A race car's rear end tilts on a leaf spring, and friction on a moving plate calms it. This post guides the friction discs and sets their pressure. Heights are in mm from its foot.

- Foot: stands on a flat plastic bridge. An M3 screw from below, set with thread lock, reaches 5.7 into it.
- Moving plate: from 25 to 27, with a 12 mm hole. It shifts up to 3.5 sideways.
- On each side of the plate lies a friction disc stack, 6 thick with 4.2 bore, which must slide freely. The upper one may rise 2.3.
- A coil spring, 5.4 inside, 6.6 outside and 6 long as fitted, presses each stack with about 6 N.
- The upper spring's pressure must be adjustable from above with an M3 lock nut and a 0.5 washer.
- Friction: take 0.4.
- One is made each year.

The discs drag the post sideways with 2 x 6 x 0.4 = 4.8 N, about 26 mm up. Aluminium 6061 is enough, and a round post is one job on the lathe.

The foot is 9 mm in diameter and 13 mm high. Its top is the lower spring's seat: 25 less 6 for the discs and 6 for the spring. Below, it is tapped M3, 7 mm deep, for the 5.7 mm of screw.

Above the seat a 4 mm stem guides the discs with 0.2 mm of play. At its root the drag gives 4.8 x 13/6.3 = 10 MPa. The stem runs to 36, so the upper disc, whose top is at 33, stays on it through its 2.3 mm of rise. With a 6 mm hole radius in the plate, the stem leaves 4 mm for the 3.5 mm shift.

A 2.3 mm relief ends the M3 thread, which runs on to 45. The nut sits at 39.5 and can go either way. A lock nut drags the post round with it, and the thread lock in the foot keeps the post from unscrewing when the nut is backed off.

CAD program (CadQuery, mm):

```python
"""Damper post."""

import cadquery as cq

WASHER_T = 0.5
BRIDGE_Z = 16
BRIDGE_T = 5
POD_TOP = 46
DAMPER_T = 2
PAD_T = 3
FELT_T = 3
STEM_D = 4
DAMPER_FOOT_D = 9
DAMPER_SPRING = dict(wire=0.6, outer=6.6, active_coils=3, free_length=9, fitted_length=6)
DAMPER_FOOT_Z = BRIDGE_Z + BRIDGE_T
DAMPER_SEAT_Z = POD_TOP - FELT_T - PAD_T - DAMPER_SPRING["fitted_length"]
UPPER_PAD_Z = POD_TOP + DAMPER_T + FELT_T
DAMPER_NUT_Z = UPPER_PAD_Z + PAD_T + DAMPER_SPRING["fitted_length"] + WASHER_T


def half_section(points):
    """The (radius, z) outline of a round piece, ready to revolve."""
    return cq.Workplane("XZ").polyline(points).close()


DAMPER_SEAT, DAMPER_STEM, DAMPER_POST_L = DAMPER_SEAT_Z - DAMPER_FOOT_Z, UPPER_PAD_Z + PAD_T + 3 - DAMPER_FOOT_Z, DAMPER_NUT_Z + 5.5 - DAMPER_FOOT_Z
DAMPER_RELIEF, DAMPER_RELIEF_D, DAMPER_TAP, DAMPER_DRILL = 1.2, 2.3, 7, 8.5

foot, stem, relief = DAMPER_FOOT_D / 2, STEM_D / 2, DAMPER_RELIEF_D / 2
post = half_section([(0, DAMPER_DRILL), (1.25, DAMPER_DRILL), (1.25, DAMPER_TAP), (1.5, DAMPER_TAP), (1.5, 0), (foot, 0), (foot, DAMPER_SEAT), (stem, DAMPER_SEAT), (stem, DAMPER_STEM),
                     (relief, DAMPER_STEM), (relief, DAMPER_STEM + DAMPER_RELIEF), (1.5, DAMPER_STEM + DAMPER_RELIEF), (1.5, DAMPER_POST_L - 0.4), (1.1, DAMPER_POST_L), (0, DAMPER_POST_L)]
                    ).revolve(360, (0, 0, 0), (0, 1, 0))

result = post
```
